- Job: carry a carriage's motion up to a burette piston, and let the piston's rod slide out sideways when the burette is changed.
- Datum: carriage top, z = 0, piston at the bottom of its stroke. Travel is -3 to +53 mm.
- Below: a nut's M14 x 1 male thread stands 4.5 mm out of the carriage. The rod clamps the carriage on it.
- An M10 lead screw, which turns on the axis but does not travel, reaches z = 51.5, or 54.5 at the lowest place.
- A fixed bush, bore 14 and outside 20, begins at z = 61.5. The rod must stop against it at +53.
- Above the bush sits a rubber wiper ring, 13.5 mm inside as fitted. Bush and ring are lowered over the rod's end at assembly.
- Piston rod: head 9 mm across and 1.75 thick, neck 5 mm across and 2.05 long, shoulder at z = 81.
- Thrust 340 N rated, 700 N at the drive's peak. Titrant may drip on it.
- 1,500 a year.

Drips call for stainless steel, and 303 turns well. The rod is 81 mm long, turned to 13.96 mm for the bush.

The lead screw rises into it, so it is bored 10.5 mm, 56 deep, which leaves 1.5 mm at the lowest place. 

An 18 mm foot takes the M14 x 1 thread, 5.5 mm deep, and bears on the carriage. It is 8.5 mm long because 61.5 - 53 = 8.5: its shoulder is the upper stop.

The top has a milled T-slot, right through from side to side. It is 5.3 mm wide for the neck and 9.5 below for the head, each 2 mm deep. The cheeks beside the head keep 25 mm², so 700 N gives 28 MPa plus bending. Bending is the larger part when a stuck piston is pulled down: each cheek takes 350 N about 2.1 mm inside its centroid, and with 3.3 mm⁴ that is 260 MPa at its outer face, about 230 net. The rated 340 N gives about 110. Annealed 303 yields at 240 MPa or less, so the peak leaves no margin: the rod must be made from cold-drawn bar with a proof stress of at least 300 MPa. The slot's edges could cut the wiper, so the end is turned down to 13.4 mm over the slot's depth and passes inside the ring. An unbroken cone of about 16 degrees below the slot then opens the ring to full size.

CAD program (CadQuery, mm):

```python
"""Push rod."""

import math
import cadquery as cq

NUT_D = 14
PUSH_D = 14
PUSH_L = 81
PUSH_FOOT_D = 18
PUSH_FOOT_L = 8.5
PUSH_BORE_L = 56
HOOK_HEAD_D = 9
HOOK_NECK_D = 5
HOOK_T = 2


def turned(profile):
    """Revolves a section of (diameter, z) corners about Z."""
    return (
        cq.Workplane("XZ")
        .polyline([(d / 2, z) for d, z in profile])
        .close()
        .revolve(360, (0, 0, 0), (0, 1, 0))
    )


POINT = math.tan(math.radians(20)) / 2  # depth of a 140 degree drill's point, in diameters
CENTRE_D = 2.4


def centre_hole(z, way=-1, d=CENTRE_D):
    """Section corners of the tailstock's centre hole."""
    return [(d, z), (0, z + way * d / 2 / math.tan(math.radians(30)))]


PUSH_THREAD_L, PUSH_BORE, HOOK_SLOT_W, HOOK_ROOM_W = 5.5, 10.5, HOOK_NECK_D + 0.3, HOOK_HEAD_D + 0.5
PUSH_NOSE_D, PUSH_NOSE_Z, PUSH_LEAD_IN = 13.4, PUSH_L - 2 * HOOK_T, 1  # the T-slot's edges pass inside the wiper ring, and a cone of 16 degrees (ISO 3601-2) opens it
PUSH_ROD = [(0, PUSH_BORE_L + POINT * PUSH_BORE), (PUSH_BORE, PUSH_BORE_L), (PUSH_BORE, PUSH_FOOT_L - 1.5), (NUT_D - 1, PUSH_FOOT_L - 1.5), (NUT_D - 1, PUSH_THREAD_L), (NUT_D, PUSH_THREAD_L), (NUT_D, 0),
            (PUSH_FOOT_D - 0.6, 0), (PUSH_FOOT_D, 0.3), (PUSH_FOOT_D, PUSH_FOOT_L), (PUSH_D - 0.04, PUSH_FOOT_L), (PUSH_D - 0.04, PUSH_NOSE_Z - PUSH_LEAD_IN), (PUSH_NOSE_D, PUSH_NOSE_Z),
            (PUSH_NOSE_D, PUSH_L - 0.4), (PUSH_D - 1, PUSH_L), *centre_hole(PUSH_L)]

rod = turned(PUSH_ROD)
for width, top in ((HOOK_SLOT_W, PUSH_L), (HOOK_ROOM_W, PUSH_L - HOOK_T)):
    rod = rod.cut(cq.Workplane("XY", origin=(0, 0, top)).rect(2 * PUSH_D, width).extrude(-HOOK_T))

result = rod
```
